When a 150 A breaker pole opens on 480Y/277 V, its arc must be drawn away from the contacts, split and cooled. Each pole needs a chute for this; 24,000 a year. Measure from the centre of the fixed contact, on the top face of the copper strap that carries it.

- The contact is 10 mm long, 6 mm wide and 2.5 mm high. A bare runner leads 9 mm back from its centre.
- The strap's current loop, up to 24 mm wide, extends from 14 mm behind to 28 mm in front. The arc must not land on the rest of it.
- The moving arm is 6 mm thick. It swings up about an axis 76 mm in front and 12 mm up, and reaches 9 mm behind the contact's centre. When it is open, the horn at its end stands 45 mm high.
- A stop for the arm, up to 10 mm wide, hangs down to a height of 37.5 mm. It starts 4 mm in front of the centre.
- The pocket narrows to 24.7 mm at its floor; gas leaves at its back, 18 mm behind.
- The case's cover keeps the chute down. Its wall, on both sides of the arm, starts 9.9 mm in front and comes down to a height of 2.8 mm. A rib over the chute's back ends at 45.1 mm.

The phase voltage peaks at 392 V, and each short arc between steel plates holds about 30 V. Fourteen plates make fifteen arcs, or 450 V, so the current is forced down.

The plates are nickel-plated steel, 1.5 mm thick with 1.5 mm between them, 27 × 24 mm. Steel draws the arc in. A notch 12 mm wide gives the arm 3 mm of air on each side and also clears its stop. Toward the back it narrows to 3 mm, which leads the arc into the plates.

Pressboard strips, 4 mm wide, lie between the plates along both sides only, so gas can leave at the back. Everything is bonded into one stack, 44.5 mm high, that drops into its pocket.

The bottom layer is a pressboard foot, 2.5 mm thick and 46 mm long. It covers the strap's loop and has a window of 16.5 × 8 mm for contact and runner. Plates and pressboard are cut with simple dies, which this number pays for.

The part in build123d (millimetres):

```python
"""Small arc chute. The centre of the fixed contact, on the strap's top face, lies at (-56, 0, 8); X runs to the front and Z up."""

from dataclasses import dataclass
from math import cos, radians, tan
from build123d import *

UNIT = 1.375 * 25.4  # mounting unit X
BARRIER_WALL = 2.5
FLOOR_Z = 4
POCKET_R = 1.5
LAP_PLAY = 0.2
STEM_T = 3
TERMINAL_X = -93
CHUTE_X = (-74, -47)
LINE_T = 4
LOOP_X = (-70, -28)
RUNNER_X = -65
TIP, TIP_X = (10, 6, 2.5), -56
ARM_T = 6
CHUTE_Z, CHUTE_FOOT, CHUTE_CLEAR, CHUTE_STRIP = FLOOR_Z + LINE_T, 2.5, 3, 4  # the chute stands on the loop; its foot, its air to the arm, the width of its spacers
SPLITTERS, SPLITTER_T, SPLITTER_GAP = 14, 1.5, 1.5  # fifteen arcs of 30 V or more between runner and open horn, against a peak of 392 V
LATCH_AT = (48, 67)
UNLATCH = 15
PADDLE_T = 3


@dataclass(frozen=True)
class Frame:
    """The sizes in which the two breakers differ."""
    name: str
    amps: int
    rows: int
    units: int  # row height in mounting units
    handle_x: float  # from the board's centre line
    face: tuple  # X from, X to, width of what shows in the window
    escutcheon: tuple  # likewise
    grip: tuple  # thickness, width, radius of the handle's tip
    plug_at: tuple
    button: tuple  # X, Y, diameter
    centre_screw: tuple  # Y and thread of the row plate's middle screws
    width: float
    pitch: float
    shoulder_end: float
    load_end: float
    strap_w: float
    channel_w: float  # round the line terminal and its two vents
    chute_w: float
    load_w: float
    lug: tuple  # length, width, cable bore
    lug_top: float  # so far under the case's joint that 13 of creepage lie between it and the mounting screws
    mount: tuple  # thread, length, seat of the mounting screws
    ropes: int  # in each braid

    @property
    def poles(self):
        return (-self.pitch, 0, self.pitch)

    @property
    def walls(self):
        return (-self.pitch / 2, self.pitch / 2)

    @property
    def fins(self):
        end = (self.units * UNIT - BARRIER_WALL) / 2 - LAP_PLAY
        return (-end, *self.walls, end)

    @property
    def lug_x(self):
        return self.load_end - 5 - self.lug[0] / 2

    @property
    def case_screws(self):
        return [(x, y) for x in (TERMINAL_X, self.shoulder_end + 6) for y in self.walls]

    @property
    def button_travel(self):
        return unlatching(LATCH_AT[0] - self.button[0] - STEM_T / 2)


SMALL = Frame("Small", 150, rows=4, units=3, handle_x=128, face=(-36.5, 57.5, 88), escutcheon=(-35.5, 36, 26), grip=(7, 12, 71),
              plug_at=(46, 30.5), button=(20, 25, 6), centre_screw=(35, 4.8), width=103, pitch=35, shoulder_end=90, load_end=124,
              strap_w=18, channel_w=26.4, chute_w=24, load_w=14, lug=(22, 20, 13), lug_top=42, mount=(4, 70, 62), ropes=4)


def unlatching(lever):
    """The stroke of an edge that turns the latch by one of its arms, so far from the axis."""
    return lever * tan(radians(UNLATCH)) - PADDLE_T / 2 * (1 / cos(radians(UNLATCH)) - 1)


BOTH = (-1, 1)


def mean(pair):
    return (pair[0] + pair[1]) / 2


def span(pair):
    return pair[1] - pair[0]


def outline(corners, plane=Plane.XZ):
    """A closed outline through corners (u, v) or (u, v, radius)."""
    points = [c[:2] for c in corners]
    clockwise = sum(a[0] * b[1] - b[0] * a[1] for a, b in zip(points, points[1:] + points[:1])) < 0
    with BuildSketch(plane) as shape:
        Polygon(*(points[::-1] if clockwise else points), align=None)
        for u, v, radius in (c for c in corners if len(c) == 3):
            fillet(shape.vertices().sort_by_distance((u, v, 0))[0], radius)
    return shape.sketch


def rectangles(plane, spots, w, h, radius=0):
    with BuildSketch(plane) as pattern:
        with Locations(*spots):
            RectangleRounded(w, h, radius) if radius else Rectangle(w, h)
    return pattern.sketch


def chute_plies(f):
    """The outlines of the foot, of a pair of spacers and of a splitter."""
    (back, front), throat = CHUTE_X, ARM_T / 2 + CHUTE_CLEAR
    notch = [(front, throat), (back + 8, throat, 2), (back + 4, 1.5, 1)]
    long, window = (back, LOOP_X[1]), (RUNNER_X - 1, TIP_X + TIP[0] / 2 + 1.5)
    plate = rectangles(Plane.XY, [(mean(CHUTE_X), 0)], span(CHUTE_X), f.chute_w, POCKET_R)
    foot = rectangles(Plane.XY, [(mean(long), 0)], span(long), f.chute_w, POCKET_R) - rectangles(Plane.XY, [(mean(window), 0)], span(window), TIP[1] + 2, 1.5)
    spacers = plate - rectangles(Plane.XY, [(mean(CHUTE_X), 0)], span(CHUTE_X), f.chute_w - 2 * CHUTE_STRIP)
    return foot, spacers, plate - outline([(x, s * y, *radius) for s in BOTH for x, y, *radius in notch[::s]], Plane.XY)


f = SMALL

foot, spacers, splitter = chute_plies(f)
with BuildPart() as chute:
    extrude(Pos(Z=CHUTE_Z) * foot, amount=CHUTE_FOOT)
    for z in (CHUTE_Z + CHUTE_FOOT + k * (SPLITTER_GAP + SPLITTER_T) for k in range(SPLITTERS)):
        extrude(Pos(Z=z) * spacers, amount=SPLITTER_GAP)
        extrude(Pos(Z=z + SPLITTER_GAP) * splitter, amount=SPLITTER_T)

result = chute.part
```
